Plastic front mouldings are fixed to an instrument's side walls at eight places, left and right. Two rest on tabs of the walls; at the other six the last screws must be driven from outside the walls, and one part should serve them all, which makes 6,000 a year. At each of the six a 7.8 mm boss for a 3.5 mm tapping screw ends with its axis 11 mm from the wall's inner face, and the wall, 1.5 mm thick, has a 5 mm hole for an M4 screw 15 mm behind the boss's end. The heavier moulding, with its door, weighs about 1 kg and hangs on four points, so a 20 g road shock pulls each with 1 × 20 × 9.8/4 = 49 N along the boss.

Two faces at right angles have to be joined, one under the boss and one along the wall. A strip of 1.52 mm 5052-H32, laser-cut and bent once, does it with a leg of 21 mm under the boss and one of 22 mm along the wall, both 18 mm wide. It is symmetrical about its middle, so turning it round makes it fit the other wall.

The boss's leg has a 4.2 mm hole for the tapping screw. The wall's leg has a 5.4 mm hole for a self-clinching M4 nut, because nobody can hold a loose nut there once the moulding is in place. The 5 mm hole in the wall lets the M4 screw shift 0.5 mm each way to line the moulding up.

The weakest section is beside the nut's hole, 18 - 5.4 = 12.6 mm wide. The shock bends it with 49 × 10.2/(12.6 × 1.52²/6) = 103 MPa, against a yield strength of about 190 MPa. Both holes stay clear of the bend.

The nut sets the length of the wall's leg. An M4 clinch nut needs about 6.9 mm from its hole's centre to the edge, or the edge bulges and the nut holds less. A leg of 21 mm would leave 21 - 15 = 6 mm; 22 mm leaves 7 mm. The corners at this leg's end are cut off by 3 mm. At the heavier moulding's lower fixings a square corner would end only 0.3 mm above the lip of a steel tray between the walls, less than the 0.5 mm that the moulding can shift; the cut makes that gap 2.4 mm.

The part in CadQuery (millimetres):

```python
"""Fascia angle. It lies under a boss of the fascia, with its leg against the wall at +x."""

import cadquery as cq

SHEET = 1.52
BEND = 2 * SHEET  # outer radius of a bend
BOSS_X = (-178, 129)
ANGLE_L, ANGLE_NUT_Z = 22, -15  # length of the wall's leg, and the place of its nut from the boss's end
ANGLE_CORNER = 3  # cut off the end of the wall's leg, which passes the lip of a tray
WALL_X = (-189, 140)
WALL_LIP = 21
WALL_TAB = 9
CLINCH_HOLE = 5.4
ANGLE_X = WALL_X[1] - BOSS_X[1]

angle = (
    cq.Workplane("XZ")
    .moveTo(ANGLE_X - WALL_LIP, 0)
    .lineTo(ANGLE_X - BEND, 0)
    .tangentArcPoint((ANGLE_X, -BEND), relative=False)
    .lineTo(ANGLE_X, -ANGLE_L)
    .lineTo(ANGLE_X - SHEET, -ANGLE_L)
    .lineTo(ANGLE_X - SHEET, -BEND)
    .tangentArcPoint((ANGLE_X - BEND, -SHEET), relative=False)
    .lineTo(ANGLE_X - WALL_LIP, -SHEET)
    .close()
    .extrude(WALL_TAB, both=True)
)
angle = angle.faces("<Z").edges("|X").chamfer(ANGLE_CORNER)
angle = angle.faces(">Z").workplane(origin=(0, 0, 0)).hole(4.2, SHEET)
angle = angle.faces(">X").workplane(origin=(ANGLE_X, 0, ANGLE_NUT_Z)).hole(CLINCH_HOLE, SHEET)

result = angle
```
